This post is the rear one of three supports that hold a raised platform over the frame of a show vehicle.

Requirements:
- It stands on a steel cross beam 50.8 mm wide with rounded edges. The datum is the beam's top and its rear face.
- It carries a steel pad whose underside is 277.3 mm up. The pad is 130 mm long and 240 mm across, centred 53 mm ahead of the datum face.
- Two M12 bolts pass through the pad, 102 mm to each side of the middle. Their nuts need a socket from below, 14 mm in radius.
- Load at the top: 3 kN down, and 3 kN sideways or lengthwise in a knock.
- Rain must not stand in it.
- One is needed a year.

A knock at the top bends the post like a cantilever, so the foot decides the section: 3 kN × 277 mm is 830 N m. Rectangular mild steel tube of 101.6 × 63.5 × 3 mm has 20,100 mm³ about its weaker axis, which gives 41 MPa in the tube.

The long side lies across the vehicle, under the pad's width. It still leaves 51 mm from the post's face to each bolt's centre, so a socket reaches the nuts.

The post's rear face lines up with the beam's, and its front overhangs the beam by 12.7 mm, so only three sides of the foot can be welded. That joint is weaker than the tube: if the other two supports give no help, a lengthwise knock can bring it to yield, so it is to be tested. Both ends are sawn square. A 7 mm hole in the rear wall, 12 mm up, and the open strip under the overhang vent and drain it.

The model, in build123d:

```python
"""Rear post. The origin is the middle of its foot, on the beam's top and 31.75 mm ahead of the beam's rear face; x points ahead and z up."""

from functools import cache
from build123d import *

PLATE_1_4 = 6.35
LIGHT_WALL = 3
TUBE_CORNER = 1.5  # outer corner radius of square tube, in walls
VENT_D = 7
RAIL_TOP = 450
LEG_T = 63.5
LEG_W = 101.6
PLATFORM_Z = 740
LEG_TOP = PLATFORM_Z - 2 * PLATE_1_4
X, Y, Z = Vector(1, 0, 0), Vector(0, 1, 0), Vector(0, 0, 1)


def at(origin, z=Z, x=None):
    """A place: the piece's origin, and the ways of its z and x axes."""
    return Plane(origin=origin, z_dir=z, x_dir=x or (Y if abs(Vector(z).X) > 0.9 else X)).location


def tube_section(width, height, wall):
    with BuildSketch() as section:
        RectangleRounded(width, height, TUBE_CORNER * wall)
        RectangleRounded(width - 2 * wall, height - 2 * wall, (TUBE_CORNER - 1) * wall, mode=Mode.SUBTRACT)
    return section.sketch


def square_tube(width, height, wall, length, mitres=(0, 0), holes=()):
    """Tube along z from 0, its ends mitred about y; holes are (place, diameter) through one wall."""
    with BuildPart() as tube:
        with BuildSketch(Plane.XY.offset(-width)):
            add(tube_section(width, height, wall))
        extrude(amount=length + 2 * width)
        split(bisect_by=Plane(Rot(0, -mitres[0], 0)), keep=Keep.TOP)
        split(bisect_by=Plane(Pos(0, 0, length) * Rot(0, -mitres[1], 0)), keep=Keep.BOTTOM)
        for place, diameter in holes:
            with Locations(place):
                Cylinder(diameter / 2, 4 * wall, mode=Mode.SUBTRACT)
    return tube.part


@cache
def make_rear_post():
    return square_tube(LEG_T, LEG_W, LIGHT_WALL, LEG_TOP - RAIL_TOP, holes=[(at((-LEG_T / 2, 0, 12), -X), VENT_D)])


result = make_rear_post()
```
